- Clamps a bearing's inner rings on a screw shaft, through a spacer sleeve, and must not work loose when the thrust reverses.
- Shaft: M12 x 1 thread, running 2 mm into the sleeve and 11 mm beyond it.
- Sleeve end: 17 mm outside, 12 mm bore.
- Room: it turns with the shaft inside a 32 mm bore. From the sleeve's end there are 9 mm before a motor bracket's spigot.
- During tightening the bore is not yet in place, so a spanner can come from the side.
- Thrust 2,000 N either way, plus clamping; up to 2,400 rpm.
- Yearly need: 600.

With 9 mm of room I make the nut 8 mm long. Half the thread's cylinder, π × 12 × 8 / 2 = 151 mm², carries 2,000 N at 13 MPa. Even 5,000 N of clamping on top makes it only 46 MPa, so length is no problem.

A second nut of that length would not fit, so a radial M4 set screw does it, with a brass tip that spares the fine thread. Screw and tip are 5 mm long together, and a 22 mm outside diameter gives exactly that wall, so nothing stands out while it spins. The bore around it stays 5 mm away.

Two flats, 19 mm across and 4.5 mm wide, take a thin open spanner at the outer end. The inner end stays round and covers the whole sleeve face.

The nut is turned from 11SMnPb30. Clamping face and thread come from one chucking, so the face pulls square. Edges are chamfered 0.5 mm and the part is blackened.

CAD program (CadQuery, mm):

```python
"""Locknut. Its outer end is at z = 0; the face at z = 8 clamps the sleeve."""

import cadquery as cq

BREAK = 0.5  # chamfer on turned edges
FIXED_D = 12
LOCKNUT_D, LOCKNUT_L, LOCKNUT_AF, FLAT_L = 22, 8, 19, 4.5

nut = (
    cq.Workplane("XY")
    .circle(LOCKNUT_D / 2)
    .extrude(LOCKNUT_L)
    .faces("<Z or >Z")
    .edges()
    .chamfer(BREAK)
    .faces(">Z")
    .workplane()
    .hole(FIXED_D)
)

flats = (
    cq.Workplane("XY")
    .pushPoints([(0, s * (LOCKNUT_AF + LOCKNUT_D) / 2) for s in (1, -1)])
    .box(LOCKNUT_D, LOCKNUT_D, FLAT_L, centered=(True, True, False))
)

cross_hole = (
    cq.Workplane("YZ", origin=(-LOCKNUT_D / 2, 0, LOCKNUT_L / 2))
    .circle(4 / 2)
    .extrude(LOCKNUT_D / 2)
)

result = nut.cut(flats).cut(cross_hole)
```
